An electric valve actuator carries its rating data on a round neck, where a fitter must still be able to read it after years in a damp plant room.

- The neck is 94 mm in diameter. Heights are taken from its lower face, angles from the middle of the plate.
- Two grooved drive studs, 2 mm thick with 3.8 mm heads, hold the plate. They sit 12.5 mm up, at 46 degrees to each side.
- Free field on the neck: 2 to 25 mm up, and 60 degrees to each side. A grease nipple lies beyond. A pillar nut, 30 mm across flats, stands 20 degrees to the other side, 77.5 mm from the neck's axis and as high as the plate.
- Text needs a field of 60 x 14 mm between the stud heads.
- No load except wiping and the odd knock.
- 1,500 a year.

The plate has to lie close on a curve and resist damp, so it is 0.5 mm aluminium sheet, laser cut flat, deburred, painted, engraved and then rolled to the neck's 47 mm radius. Sheet this thin takes the curve easily, and the two studs hold its ends down.

It spans 102 degrees, about 84 mm of arc. That puts each end 5 degrees, or 4 mm, beyond its stud, enough metal round the hole while staying inside the free field. The height of 17 mm is centred on the studs and leaves room for 14 mm of text. Between the stud heads some 72 mm of arc remains, more than the 60 needed.

The holes are 2.3 mm for 2 mm studs. The 0.3 mm takes up paint and small errors in rolling, and the 3.8 mm heads still cover them.

In the place that the brief gives, the pillar nut would hide some 20 mm of the 60 mm of text, seen straight on. Its axis lies 77.5 x sin 20 = 26.5 mm to the side, so it would cover all from 11.5 mm outward, and the text runs to 28 mm. The plate therefore sits a quarter turn round the neck, past the nut. There the nut's axis lies 77.5 x sin 70 = 72.8 mm to the side, and it hides no text. The neck is bare there, and the plate's own sizes stay as they are. A fitter reads it from the side away from the grease nipple. The neck's designer is asked to drill the stud holes to suit, 24 and 116 degrees past the nut.

The text is laser engraved through the paint to the metal, as printed ink would wear off with wiping. This is done while the plate is flat: once it is rolled, the text's ends lie 9 mm lower than its middle, out of the laser's focus. Rolling then stretches the paint by only 0.5%. Square corners would catch the cloth or a finger, so they are rounded to 2 mm, and the edges are deburred before painting.

The part in FreeCAD (millimetres):

```python
"""Rating plate. Its lower edge lies on z = 0, which is 4 mm above the neck's lower face, and its middle on +x. The engraved text isn't drawn."""

import math
import FreeCAD as App
import Part
from FreeCAD import Vector


def polar(r, angle, about=(0, 0)):
    return (about[0] + r * math.cos(math.radians(angle)), about[1] + r * math.sin(math.radians(angle)))


NECK_D = 94
PLATE_T = 0.5
RATING_H = 17
RATING_SPAN = 102
RATING_CORNER = 2  # square ones would catch the cloth or a finger
RATING_TURN = 70  # on the neck, from the pillar nut, which would hide text if it stood nearer
RIVET_SPAN = 92
RIVET_D = 2

SIDES = (-1, 1)


def curved_strip(r, thickness, height, span):
    outer = Part.makeCylinder(r + thickness, height, Vector(0, 0, 0), Vector(0, 0, 1), span)
    inner = Part.makeCylinder(r, height, Vector(0, 0, 0), Vector(0, 0, 1), span)
    return outer.cut(inner).rotated(Vector(0, 0, 0), Vector(0, 0, 1), -span / 2)


RIVETS = [RATING_TURN + s * RIVET_SPAN / 2 for s in SIDES]

plate = curved_strip(NECK_D / 2, PLATE_T, RATING_H, RATING_SPAN)
corners = sorted(plate.Edges, key=lambda e: e.Length)[:4]  # the shortest edges are the corners
plate = plate.makeFillet(RATING_CORNER, corners)
for a in RIVETS:
    base = Vector(*polar(NECK_D / 2 - 2, a - RATING_TURN), RATING_H / 2)
    outward = Vector(*polar(1, a - RATING_TURN), 0)
    plate = plate.cut(Part.makeCylinder(RIVET_D / 2 + 0.15, 4, base, outward))

result = plate
Part.show(result)
```
